Background: on a lift platform, a chain-driven slide pulls loaded pallets by a cross pin. This part holds the pin on the slide and also ends the slide's travel at the rear.

Requirements, from the pin's axis, x forward:
- Pin: 16 mm dowel, horizontal, across the travel. It is loaded with 3 kN along x, 35 mm to one side of the part's middle plane.
- Slide: a steel plate whose top lies 22.2 mm below the pin's axis, from x = −82 to +22. On the side away from the pin's load, two M6 screws with 10 mm heads stand on it at x = −55 and −5, 28.5 mm from the part's middle plane. They go in after welding.
- Rear buffer, 25 mm diameter: its face is at x = −125 when the slide is home, and 10 mm must then remain free. Its axis is 7 mm above the pin's and 11 mm to one side.
- An optical switch, 12 mm to the other side at the same height, must see the same end.
- Indoors, with grease and dust. 60 a year.

One square bar does three jobs: it holds the pin, sets its height and gives buffer and switch a face. A 44.45 mm bar puts the pin 22.2 mm above the slide when the hole is simply drilled on centre, so no face needs milling. It is S235, sawn to 137 mm and welded to the slide. The two screw heads lie only 1.3 mm from the bar's side, so the weld on that side is left out for 10 mm to each side of a screw's axis.

The pin's hole is reamed to 16 mm right through. The 3 kN acts 35 mm from the middle, a moment of 105 Nm. Over 44 mm of hole the edge pressure is about 24 MPa, which mild steel takes easily.

The front end is flush with the slide. The tail runs 33 mm past the slide's rear edge to x = −115, which leaves the 10 mm before the buffer. The square end is wide enough for the switch and nearly all of the buffer. Zinc plating protects it.

CAD program (CadQuery, mm):

```python
"""Dog. Its origin is its pin; its tail meets the rear buffer and switch."""

import cadquery as cq

IN = 25.4
WALL = IN / 4


class Section:
    def __init__(self, w, h, wall=0, r=0):  # w lies along the next axis after the bar's own
        self.w, self.h, self.wall, self.r = w, h, wall, r


def hollow(w, h, wall=WALL):
    """A cold-formed hollow section, in inches."""
    return Section(w * IN, h * IN, wall, 2 * wall)


def flat(w, h):
    """A flat bar, in inches."""
    return Section(w * IN, h * IN)


BUFFER = 25
STORED_X = 1660
DRAW_STROKE = 1580
DRAW_OVER = 10
CATCH_REACH = 810
DOG_PIN = 16
LIFT_BACK = hollow(5, 2)
DRAW_X = -775
DOG_X = STORED_X - DRAW_STROKE - CATCH_REACH
WORM = 86
LIFT_BACK_FACE = DRAW_X - WORM
LIFT_BACK_X = LIFT_BACK_FACE - LIFT_BACK.h / 2
GUARD = flat(0.5, 2.5)
DOG_BLOCK_X = -30
SLIDE = (104, 118, 0.5 * IN)
DOG = flat(1.75, 1.75)
DOG_ENDS = (LIFT_BACK_X + GUARD.w / 2 + BUFFER + DRAW_OVER - DOG_X, DOG_BLOCK_X + SLIDE[0] / 2)

result = (
    cq.Workplane("YZ", origin=(DOG_ENDS[0], 0, 0))
    .rect(DOG.w, DOG.h)
    .extrude(DOG_ENDS[1] - DOG_ENDS[0])
    .faces(">Y")
    .workplane(origin=(0, 0, 0))
    .hole(DOG_PIN)
)
```
